- Job: front half of an electronic pipette's handle and head. 10,000 a year, wiped with ethanol.
- Datum: x from the tip cone's end, z from the pipette's axis.
- Rear shell: meets it at z = 3 to x = 246, then on a plane leaning back 35°. Lip 0.75 thick, 1 high. Screws 2.2 mm at (234, ±8.8), 1.8 mm at (273.7, ±15.2).
- Collar: grips the foot to x = 141.
- Drive frame: ears at (172, ±9), top z = 4.2; the rear shell's 1.7 mm pins pass through. Its foot plate's tipward side is at x = 137.
- Leaning face, 9 mm above that plane, u measured up the plane from its foot at x = 246, z = 3: start key 13 x 10.4 at u = -16.5; direction key 7.4 x 6.4 at -4.7; speed keys 6 mm at (-0.7, ±10); thumbwheel 20.4 x 3.8 at 10.6, its 3 mm axle 1.5 above the plane; display pane 14.6 x 25.4 at 27.2; bezel round it 22.6 x 30 at 25.2, sunk 0.35 into the face.
- Board: 35.9 wide, top 2.5 below the plane.
- Ejector knob: 10.6 across at x = 215, strokes 6 mm tipward.
- Name window: oval 41 x 12 at x = 167.
- On the seam: side keys 8 x 6 at u = -1.2, 2.5 mm contact necks at u = 18, crown sockets at y = ±8.

The shell carries many openings and locating faces on a bent form, so it is moulded in PC-ABS, with a 1.8 mm wall.

The inner ribs and posts rise from the front wall toward the seam, the way the tool opens. The crown is the exception: its end wall leans in under the face, and about 6 mm stays open between its two screw lugs and the front wall, so the tool needs lifters there. The openings in the leaning face run 35° off the tool's way and need a slide. The grip grooves and oval panels, 0.3 mm deep in the shell's sides, would catch as the tool opens, so each side needs a slide too. The posts at x = 234 start at z = 10 and are 4.4 mm across there, with a pilot for the 2.2 mm screws that narrows from 1.8 to 1.63 mm. Two fingers hold the board's edges with 0.05 mm a side, so keys and switches line up.

Key openings are 0.15 mm larger all round than the given key sizes. The start key also gets a recess inside for its flange. The thumbwheel's slot is 4.7 mm wide, and a fork beside it guides the axle.

The ejector opening is 16.7 mm long on the centre line: enough for the knob to pass through at assembly and then stroke 6 mm.

The name window's recess is 0.8 mm deep, with a slot at each end for its catches and a notch for a fingernail. The openings for side keys, contacts and sockets lie on the seam, part in each shell.

The part in CadQuery (millimetres):

```python
"""Front shell."""

import cadquery as cq
from math import cos, hypot, radians, sin, tan

WALL = 1.8
PLAY = 0.15
SEAM, KNEE, LEAN = 3, 246, 35  # the seam runs along the handle, then leans back with the head
HEAD = cq.Plane((KNEE, 0, SEAM), (cos(radians(LEAN)), 0, -sin(radians(LEAN))), (sin(radians(LEAN)), 0, cos(radians(LEAN))))
FRONT, REAR = 1, -1
ROWS = [  # x, half width, front and its fullness, back and its fullness
    (128, 11.5, 22, 0, -11, 0.15), (136, 11.8, 22.2, 0, -11.3, 0.15), (144, 12.3, 22.4, 0, -11.7, 0.1),
    (152, 13, 22.5, 0, -12.3, 0.05), (160, 13.6, 22.8, 0, -13, 0), (168, 14.2, 23.4, 0, -13.7, 0),
    (176, 14.6, 24.3, 0, -14.3, 0), (184, 14.8, 25.1, 0, -14.7, 0), (192, 14.9, 25.5, 0, -15, 0),
    (200, 14.9, 25.3, 0, -15, 0), (208, 14.9, 24.7, 0, -14.5, 0), (216, 15.4, 24.7, 0, -13.8, 0),
    (224, 17.2, 25, -0.15, -14.3, 0.1), (232, 19.8, 24.2, -0.15, -18.8, 0.3), (240, 21.3, 20.2, 0.15, -24.5, 0.4),
    (248, 21.5, 14.2, 0.65, -29.5, 0.45), (256, 21.2, 7.9, 0.95, -32.5, 0.5), (264, 20.5, 2.1, 1, -34.3, 0.55),
    (272, 19.6, -3.5, 1, -35, 0.65), (280, 18.5, -9.1, 1, -35, 0.65), (288, 17.2, -14.7, 1, -35, 0.65)]
SHELL_FOOT = 133
GRIP_FIRST, GRIP_PITCH, GROOVE = -14, 13, 0.3
GRIP_GROOVES = [(6.5, 13), (7.5, 17), (8.5, 18), (15, 26), (18, 21.5)]  # from and to, in Z
PANEL_AT, PANEL_SIZE = (170, 11), (17, 4.3)
TAG_X, TAG_L, TAG_W, TAG_DEEP = 167, 41, 12, 0.8
LIP_T, LIP_H = 0.75, 1  # the seam's lap
LIP_GAPS = [(120, 147, 30), (239.5, 249.5, 30), (257.5, 264, 30), (270, 290, 13)]  # at collar, mode keys, stand contacts and sockets: from, to, half width
CASE_SCREWS = [(234, -8.8), (234, 8.8)]
SCREW_JOINT = 10
CROWN_SCREWS, CROWN_SEAT, CROWN_JOINT = [(273.7, -15.2), (273.7, 15.2)], -19.3, -17.7  # behind the battery door
FRAME_PINS, PIN_D, PIN_TOP = [(172, -9), (172, 9)], 1.7, 8
PILOT = 1.75
FACE, CROWN, CROWN_R, CROWN_LEAN = 9, 41.5, 62, 6
CROWN_EDGE = {FRONT: 1.8, REAR: 3.5}
BEZEL_U, BEZEL_L, BEZEL_W, BEZEL_SINK = 25.2, 22.6, 30, 0.35
PANE_U = 27.2
PANE_L = 14.6
PANE_W = 25.4
START_AT, START_SIZE = (-16.5, 0), (13, 10.4)
DIRECTION_AT, DIRECTION_SIZE = (-4.7, 0), (7.4, 6.4)
SPEED_AT, SPEED_SIZE = [(-0.7, 10), (-0.7, -10)], (6, 6)
FACE_KEYS = [(START_AT, START_SIZE), (DIRECTION_AT, DIRECTION_SIZE), *((at, SPEED_SIZE) for at in SPEED_AT)]
MODE_U, MODE_W, MODE_Y, MODE_SIZE = -1.2, -0.9, 19.4, (8, 6)
KEY_FLOAT = 0.3  # play over keys and thumbwheel, so that no tolerance holds a switch down
WHEEL_U = 10.6
WHEEL_W = 1.5
WHEEL_T = 3.8
AXLE_D = 3
FORK_X = 251.6
CONTACT_U, CONTACT_Y, CONTACT_GRIP, CONTACT_HOLE = 18, 23, 3.7, 2.4
BOARD_TOP, BOARD_T, BOARD_EDGE = -2.5, 1, 17.95  # its edge stops the mode keys just past their switches' travel
BOARD_BACK = BOARD_TOP - BOARD_T
RIB_T = 1.1
COLLAR_X = 129
COLLAR_L = 12
FOOT_X = 137
RAIL_TOP = 4.2
KNOB_X = 215


def on_head(u, y, w):
    """A workplane parallel to the head's seam."""
    return cq.Workplane(HEAD).transformed(offset=(u, y, w))


def flank(side, u, w, y):
    """A plane on one side of the head, looking outward."""
    return cq.Plane(HEAD.toWorldCoords((u, side * y, w)), HEAD.xDir, (0, side, 0))


def level(x, w):
    """Z of the head's level w at x."""
    return SEAM + (w - (x - KNEE) * sin(radians(LEAN))) / cos(radians(LEAN))


def block(x0, x1, y0, y1, z0, z1, plane="XY"):
    corner = (min(x0, x1), min(y0, y1), min(z0, z1))
    return cq.Workplane(plane).transformed(offset=corner).box(abs(x1 - x0), abs(y1 - y0), abs(z1 - z0), centered=False)


def prism(outline, y0=-80, y1=80):
    """An outline in X and Z, drawn out along Y."""
    return cq.Workplane("XZ", origin=(0, y0, 0)).polyline(outline).close().extrude(y0 - y1)


def upright(face, high):
    """A face drawn out along Z, whichever way it leans."""
    return cq.Workplane(obj=cq.Solid.extrudeLinear(face, cq.Vector(0, 0, high)))


def post(x, y, z0, z1, d, draft=0.6):
    """A round post along Z that is d across at z0 and widens toward z1."""
    (low, r_low), (high, r_high) = sorted([(z0, d / 2), (z1, d / 2 + abs(z1 - z0) * tan(radians(draft)))])
    return cq.Workplane(obj=cq.Solid.makeCone(r_low, r_high, high - low, cq.Vector(x, y, low), cq.Vector(0, 0, 1)))


def rib(x, y, z, length, width, high, draft=0.5):
    """A rib that starts at z and widens toward its top."""
    grow = 2 * high * tan(radians(draft))
    return (cq.Workplane(origin=(x, y, z)).rect(length, width)
            .workplane(offset=high).rect(length + grow, width + grow).loft())


def rounded(length, width, radius):
    return cq.Sketch().rect(length, width).vertices().fillet(radius)


def arch(x, half, base, top, full):
    """Half of the body's outline at x: an ellipse at fullness 0, nearly square at 1."""
    blend = [(1, 0), (0.993 - 0.015 * full, 0.21 + 0.39 * full), (0.86 + 0.11 * full, 0.63 + 0.34 * full), (0.33 + 0.22 * full, 1.016 - 0.015 * full)]
    p = [cq.Vector(x, half * a, base + (top - base) * b) for a, b in blend + [(-a, b) for a, b in blend[::-1]]]
    # the points where the spans of the cubic B-spline with these poles meet
    joints = [
        p[0],
        p[1] * (1 / 4) + p[2] * (7 / 12) + p[3] * (1 / 6),
        p[2] * (1 / 6) + p[3] * (2 / 3) + p[4] * (1 / 6),
        p[3] * (1 / 6) + p[4] * (2 / 3) + p[5] * (1 / 6),
        p[4] * (1 / 6) + p[5] * (7 / 12) + p[6] * (1 / 4),
        p[7]]
    ends = [(p[1] - p[0]) * 3, (p[7] - p[6]) * 3]
    return cq.Edge.makeSpline(joints, tangents=ends, parameters=[0, 1, 2, 3, 4, 5], scale=False)


def beyond_seam(side):
    return prism([(80, SEAM), (KNEE, SEAM), (330, level(330, 0)), (330, side * 90), (80, side * 90)])


def body(side, inset=0.0):
    """The solid front or rear half of handle and head, inset from its skin."""
    sections, k = [], 2 if side == FRONT else 4
    for before, row, after in zip(ROWS[:1] + ROWS, ROWS, ROWS[1:] + ROWS[-1:]):
        wide, high = (inset * hypot(1, (after[i] - before[i]) / (after[0] - before[0])) for i in (1, k))
        curve = arch(row[0], row[1] - wide, min(SEAM, level(row[0], 0)) - side * 1.5, row[k] - side * high, row[k + 1])
        sections.append(cq.Wire.assembleEdges([curve, cq.Edge.makeLine(curve.endPoint(), curve.startPoint())]))
    crown = (on_head(CROWN, 0, 0).transformed(rotate=(0, -CROWN_LEAN, 0))
             .transformed(rotate=(0, 0, 90), offset=(-CROWN_R, 0, -70))
             .circle(CROWN_R - inset).extrude(120))
    half = cq.Workplane(obj=cq.Solid.makeLoft(sections)).cut(block(20, 80, -40, 40, -50, 20, HEAD).cut(crown))
    if not inset:
        rim = half.faces("%CYLINDER").edges().sort(lambda edge: edge.Length())[-1]
        half = rim.fillet(CROWN_EDGE[side])
    return half.cut(beyond_seam(-side)).cut(block(-60, 60, -40, 40, FACE - inset, 40, HEAD))


def collar_form(*stations):
    """The egg-shaped outline of the handle's foot, which widens toward the head; a station is x and an inset."""
    rings = []
    for x, inset in stations:
        grow = 0.035 * (x - COLLAR_X) - inset
        rings.append(cq.Wire.assembleEdges([arch(x, 12.1 + grow, SEAM, 22.4 + grow, 0), arch(x, 12.1 + grow, SEAM, -11.6 - grow, 0.15)]))
    return cq.Workplane(obj=cq.Solid.makeLoft(rings, True))


def foot_lining():
    """It keeps the shells' wall full where they step down into the collar"""
    form = collar_form((COLLAR_X, 3), (COLLAR_X + COLLAR_L + 1, 3), (147, 1.2))
    return block(120, 146.5, -20, 20, -20, 30).cut(form.translate((0, 0, 0.3)))


def seam_lip(play):
    """The rear shell's lip or, with play, its rebate in the front shell"""
    def layer(inset, high):
        handle, head = body(REAR, inset).faces("%PLANE").sort(lambda face: face.Area())[-2:].vals()
        return upright(handle, high).union(upright(head, high))

    lip = layer(WALL - LIP_T - play, LIP_H + play).cut(layer(WALL + 4 * play, 2 * LIP_H))
    for x0, x1, half in LIP_GAPS:
        lip = lip.cut(block(x0 + play, x1 - play, play - half, half - play, -40, 10))
    return lip


def pillow(length, width, bow, radius):
    """The outline of bezel and window: bowed at the top and the sides."""
    u, y = length / 2, width / 2
    return (
        cq.Sketch()
        .arc((u - bow, 0.9 - y), (u, 0), (u - bow, y - 0.9))
        .arc((u - bow, y - 0.9), (-u / 3, y), (-u, y - 0.2))
        .segment((-u, y - 0.2), (-u, 0.2 - y))
        .arc((-u, 0.2 - y), (-u / 3, -y), (u - bow, 0.9 - y))
        .assemble()
        .vertices()
        .fillet(radius)
    )


SOCKETS = [(-8, 8.6, 3.1), (8, 5.4, 4.1)]  # micro-USB B serial port and 2.35 x 0.7 power jack: y, width, height


def seam_fittings():
    """What both shells share on the seam: the bosses and pads to add, and the openings to cut."""
    bosses = cq.Workplane()
    for side in (1, -1):
        cone = cq.Solid.makeCone(3.1, 2.9, 3.2, cq.Vector(0, 0, -3.2), cq.Vector(0, 0, 1))
        bosses = bosses.union(cq.Workplane(obj=cone.moved(flank(side, CONTACT_U, 0, CONTACT_Y).location)))
        bosses = bosses.union(
            cq.Workplane(flank(side, MODE_U, MODE_W, MODE_Y))
            .ellipse(MODE_SIZE[0] / 2 + 1.1, MODE_SIZE[1] / 2 + 1.1).extrude(0.9))

    openings = block(120, COLLAR_X + COLLAR_L, -20, 20, -20, 30).cut(collar_form((COLLAR_X, 1.3), (145, 1.3)))
    openings = openings.union(prism([(120, -20), (SHELL_FOOT + 0.3, -20), (SHELL_FOOT, SEAM), (SHELL_FOOT + 0.3, 30), (120, 30)]))
    for side in (1, -1):
        openings = (
            openings
            .union(cq.Workplane(flank(side, CONTACT_U, 0, CONTACT_Y + 1)).circle(CONTACT_HOLE / 2).extrude(-6))
            .union(cq.Workplane(origin=HEAD.toWorldCoords((CONTACT_U, side * (CONTACT_Y - CONTACT_GRIP - 1), 0)).toTuple()).box(4, 2, 4))
            .union(cq.Workplane(flank(side, MODE_U, MODE_W, MODE_Y - 1))
                   .ellipse(MODE_SIZE[0] / 2 + PLAY, MODE_SIZE[1] / 2 + PLAY).extrude(5))
            .union(cq.Workplane(flank(side, MODE_U, MODE_W, MODE_Y))
                   .ellipse(MODE_SIZE[0] / 2 + 1.1, MODE_SIZE[1] / 2 + 1.1).extrude(-1.6))
        )
    # In the crown, on the seam; the last is the reset key's pinhole
    for y, wide, high in SOCKETS + [(0, 1.4, 1.5)]:
        openings = openings.union(block(36, 43, y - wide / 2, y + wide / 2, BOARD_TOP - 0.2, max(BOARD_TOP + high, 0.3), HEAD))
    return bosses, openings


TAG_LATCH, TAG_TOE = (TAG_X - TAG_L / 2 + 1.6, 19.4), (TAG_X + TAG_L / 2 - 1.2, 23.25)  # the edges that the window catches under: x, z

bosses, openings = seam_fittings()
rebate, lining = seam_lip(0.1), foot_lining()

# a lug in each corner of the crown, with a nose that holds the board down
lug_x, lug_y = CROWN_SCREWS[1]
lug_foot = cq.Wire.makePolygon(
    [cq.Vector(lug_x + x, lug_y + y, CROWN_JOINT)
     for x, y in ((-7, -1.75), (9, -2), (9, 5), (-1.9, 5), (-1.9, -0.5), (-7, -0.6))], close=True)
lug_top = lug_foot.offset2D(5 * tan(radians(0.6)), "intersection")[0].moved(cq.Location((0, 0, 5)))
inside = cq.Workplane(obj=cq.Solid.makeLoft([lug_foot, lug_top])).mirror("XZ", union=True)
inside = inside.cut(prism([(260, CROWN_JOINT + 3.7), (290, CROWN_JOINT + 4.1), (290, 0), (260, 0)]))
for x, y in CASE_SCREWS:  # ribs that the board lies on
    inside = inside.union(rib(x, y, SEAM, 11, RIB_T, 25))
# the thumbwheel's fork, and two fingers that centre the board
inside = inside.union(rib(FORK_X, 0, -6, 1.8, 5.4, 20, 0.6))
for y in (-BOARD_EDGE, BOARD_EDGE):
    inside = inside.union(rib(FORK_X, y, -6, 1.2, 5, 20, 0.6))
inside = (
    inside
    .cut(block(-5, 12, -3, 3, -9, 0.6, HEAD))
    .cut(block(-5, 12, -AXLE_D / 2 - PLAY, AXLE_D / 2 + PLAY, 0, WHEEL_W + AXLE_D / 2 + KEY_FLOAT, HEAD))
    .cut(block(-25, 45, -BOARD_EDGE - 0.05, BOARD_EDGE + 0.05, -20, BOARD_TOP, HEAD))
)
for x, y in CASE_SCREWS:
    inside = inside.union(post(x, y, SCREW_JOINT, 30, 4.4, 0.5)).cut(post(x, y, SCREW_JOINT, 0, 4.6))
rail_grow = 2 * 20 * tan(radians(0.5))
for x, y in FRAME_PINS:
    inside = inside.union(
        cq.Workplane(origin=(x, y * 1.27, RAIL_TOP)).slot2D(8.4, 3.8, 90)
        .workplane(offset=20).slot2D(8.4 + rail_grow, 3.8 + rail_grow, 90).loft())
for y in (-8, 8):  # the collar's screws draw the frame's foot plate onto these ribs
    inside = inside.union(rib(FOOT_X - 0.83, y, SEAM, 1.5, 8.6, 18))
inside = inside.union(block(TAG_LATCH[0] - 4, TAG_LATCH[0] + 1, -3.5, 3.5, TAG_LATCH[1], 25))
inside = inside.intersect(
    body(FRONT, 1.0)
    .union(block(2, 15, -19.1, 19.1, BOARD_BACK, 1, HEAD))
    .union(block(20, 37, -16.9, 16.9, BOARD_BACK, 1, HEAD)))

grooves = cq.Workplane("XZ", origin=(PANEL_AT[0], 0, PANEL_AT[1])).ellipse(*PANEL_SIZE).extrude(25, both=True)
for k, (low, high) in enumerate(GRIP_GROOVES):
    x = KNEE + (GRIP_FIRST - k * GRIP_PITCH) / cos(radians(LEAN))
    grooves = grooves.union(prism(
        [(x + (z - SEAM) * tan(radians(LEAN)) + wide, z) for z, wide in ((low, -0.3), (low, 0.3), (high, 0.8), (high, -0.8))], -25, 25))
grooves = grooves.cut(body(FRONT, GROOVE))

# the keys lie in a shallow dish that runs out toward the display
dish_rim = (
    on_head(3, 0, FACE).transformed(rotate=(0, -1.1, 0))
    .spline([(2, 14.8), (-10, 13.6), (-20, 9.6), (-28.6, 0), (-20, -9.6), (-10, -13.6), (2, -14.8)])
    .close()
)
dish = upright(cq.Face.makeFromWires(dish_rim.val()), 3)

tag = cq.Workplane(origin=(TAG_X, 0, 12)).ellipse(TAG_L / 2 + PLAY, TAG_W / 2 + PLAY).extrude(20).cut(body(FRONT, TAG_DEEP))

shell = (
    body(FRONT)
    .union(bosses.intersect(beyond_seam(FRONT)))
    .union(cq.Workplane("YZ", origin=(TAG_X - TAG_L / 2 - 2.4, 0, 20.3)).sphere(3))  # nail rest under the name tag
    .cut(body(FRONT, WALL).cut(lining))
    .union(inside)
    .cut(rebate)
    .cut(openings)
    .cut(grooves)
    .cut(dish)
    .cut(tag)
)
for (x, _), way in ((TAG_LATCH, 1), (TAG_TOE, -1)):
    shell = shell.cut(block(x - way * 0.05, x + way * 2, -1.4, 1.4, 18, 30))
shell = shell.cut(prism([(TAG_X - TAG_L / 2 + x, z) for x, z in ((-3, 24), (-1, 20.7), (0.7, 20.7), (0.75, 24))], -2.4, 2.4))  # nail notch

# the ejector button's opening; its rim backs the knob at the end of the stroke
knob_rim = cq.Workplane(origin=(KNOB_X + 9, 0, 12)).placeSketch(rounded(6, 11, 1.5)).extrude(16)
shell = shell.cut(cq.Workplane(origin=(KNOB_X - 1.65, 0, 12)).placeSketch(rounded(18.1, 18, 2.5)).extrude(16).cut(knob_rim))

# seat of the start key's flange
start_seat = on_head(*START_AT, FACE - WALL).ellipse(START_SIZE[0] / 2 + 1, START_SIZE[1] / 2 + 0.8)
shell = shell.cut(upright(cq.Face.makeFromWires(start_seat.val()), -2))

for at, (length, width) in FACE_KEYS:
    shell = shell.cut(on_head(*at, FACE - WALL - 0.01).ellipse(length / 2 + PLAY, width / 2 + PLAY).extrude(3))
shell = (
    shell
    .cut(on_head(WHEEL_U, 0, FACE - WALL - 0.01).placeSketch(rounded(WHEEL_T + 0.9, 18.4, 1.8)).extrude(3))
    .cut(on_head(PANE_U, 0, FACE - WALL - 0.01).placeSketch(pillow(PANE_L - 1.6, PANE_W - 1.6, 1.2, 1.5)).extrude(3))
    .cut(on_head(BEZEL_U, 0, FACE - BEZEL_SINK).placeSketch(pillow(BEZEL_L + 0.2, BEZEL_W + 0.2, 1.6, 3.6)).extrude(2))
)

for x, y in CASE_SCREWS:
    shell = shell.cut(post(x, y, 17.8, 0, PILOT - 0.12))
for x, y in CROWN_SCREWS:
    shell = shell.cut(post(x, y, CROWN_JOINT + 5, CROWN_SEAT, 1.4))
for x, y in FRAME_PINS:
    shell = shell.cut(post(x, y, PIN_TOP + 5, 0, PIN_D + 0.05))

result = shell
```
